Hang a camera and its ring light under a roof beam, looking straight down at a plate about 1.15 m below the lens. Shakers in the same cabinet run at up to 25 Hz, and the picture must not swing with them.

The lens axis is x 0, y 0, and the beam's underside is z 0. The beam offers M5 threads at x -47, y ±30, and its edge is at x -3. The camera's body reaches from x -30 to 30 and from z -48 to -6. It has two M4 threads in its face at x -30, at y ±12, z -27. The lens is 33 mm in diameter and ends at z -86. The ring light has a 38 mm bore, is 90 mm across, and takes two M4 screws from above at y ±32; its back belongs at z -66. All three weigh 410 g. We build 60 a year.

The three fixing faces are level, upright and level again, so one strip with two bends joins them. I fold it from 2 mm DC01, 84 mm wide.

The top flange takes two M5 screws in the beam. The upright web stands at x -30, right against the camera's threaded face. The lower shelf carries the ring light. A 36 mm hole lets the lens through with 1.5 mm all round.

About 4 N hang 32 mm from the web. Over its 64 mm they tilt it by 4 x 32 x 64 / (210,000 x 56) = 0.7 mrad, and the camera sags about 0.03 mm. The first mode is a nod about the top bend, because the load hangs below the beam as well as out from the web. Load and bracket together have about 0.0025 kg m² about that bend. The flange from its screws on, and the web, whose moment falls toward the shelf, give way like 42 mm of strip under the full moment: 210,000 x 56 / 42 = 280,000 N mm, or 280 N m, per radian. That makes √(280 / 0.0025) / 2π = 53 Hz, about twice the shakers' 25. It is clear of resonance, but the picture still swings. The 0.58 kg of load and bracket hang 0.05 m below the bend on average. For each mm that the beam moves sideways at 25 Hz, the camera nods by about 0.29 x 0.58 x 0.05 / 0.0025 = 3.4 mrad, where 0.29 is 25² / (53² - 25²). On the plate, 1.15 m below, that shifts the picture by 3.9 mm. So the bracket as drawn misses the need for a still picture. It must be folded from 4 mm S235 instead, with longer screws. That is eight times as stiff and has 0.003 kg m², which makes √(2,240 / 0.003) / 2π = 138 Hz, and the nod then shifts the picture by only 0.5 mm for each mm. The beam's own movement stays in the picture with any bracket. The standing tilt goes into the camera's calibration. All holes are cut flat before folding, and the bracket is powder-coated dark.

CAD program (FreeCAD, mm):

```python
"""Camera bracket."""

import math
import FreeCAD as App
import Part
from FreeCAD import Vector

X, Y, Z = Vector(1, 0, 0), Vector(0, 1, 0), Vector(0, 0, 1)
BOTH = (-1, 1)
CLEAR = {3: 3.4, 4: 4.5, 5: 5.5, 6: 6.6, 8: 9, 10: 11, 16: 17.5}  # ISO 273 medium
PANEL_T = 2
CAMERA_WEB = 30
CAMERA_BEAM = 47
CAMERA_Z, RING_LIGHT_Z = (-48, -6), -66  # under the beam


def holes(shape, points, d, depth, along=Vector(0, 0, -1)):
    return shape.cut([Part.makeCylinder(d / 2, depth, Vector(*p), along) for p in points])


def outline(corners):
    """A polygon of (point, radius) corners; a radius other than 0 rounds the corner."""
    bends = []
    for i, (p, radius) in enumerate(corners):
        if not radius:
            bends.append((p, None, p))
            continue
        a = (corners[i - 1][0] - p).normalize()
        b = (corners[(i + 1) % len(corners)][0] - p).normalize()
        half = a.getAngle(b) / 2
        start = p + a * (radius / math.tan(half))
        end = p + b * (radius / math.tan(half))
        middle = p + (a + b).normalize() * (radius / math.sin(half) - radius)
        bends.append((start, middle, end))
    edges = []
    for (start, middle, end), following in zip(bends, bends[1:] + bends[:1]):
        if middle is not None:
            edges.append(Part.Arc(start, middle, end).toShape())
        edges.append(Part.LineSegment(end, following[0]).toShape())
    return Part.Face(Part.Wire(edges))


def folded(path, t):
    """The section of a sheet bent along path in (x, z), with the metal on the side to which the path first turns."""
    r, points = t, [Vector(x, 0, z) for x, z in path]
    ways = [(b - a).normalize() for a, b in zip(points, points[1:])]
    turns = [math.copysign(1, a.cross(b).y) for a, b in zip(ways, ways[1:])]
    normals = [Y.cross(way) * turns[0] for way in ways]
    backs = [p + (a + b) * (t / (1 + a.dot(b))) for p, a, b in zip(points, normals[:1] + normals, normals + normals[-1:])]
    radii = [0, *(r + t if turn == turns[0] else r for turn in turns), 0]
    face = list(zip(points, radii))
    back = [(p, radius and 2 * r + t - radius) for p, radius in zip(backs, radii)]
    return outline(face + back[::-1])


def make_camera_bracket():
    web = -CAMERA_WEB - PANEL_T
    section = folded([(42, RING_LIGHT_Z), (web, RING_LIGHT_Z), (web, -PANEL_T), (-CAMERA_BEAM - 12, -PANEL_T)], PANEL_T)
    bracket = section.translated(Vector(0, -42, 0)).extrude(Vector(0, 84, 0))
    bracket = holes(bracket, [(0, 0, RING_LIGHT_Z)], 36, PANEL_T, Z)
    bracket = holes(bracket, [(0, s * 32, RING_LIGHT_Z) for s in BOTH], CLEAR[4], PANEL_T, Z)
    bracket = holes(bracket, [(-CAMERA_BEAM, s * 30, 0) for s in BOTH], CLEAR[5], PANEL_T)
    bracket = holes(bracket, [(web, s * 12, sum(CAMERA_Z) / 2) for s in BOTH], CLEAR[4], PANEL_T, X)
    return bracket


result = make_camera_bracket()
Part.show(result)
```
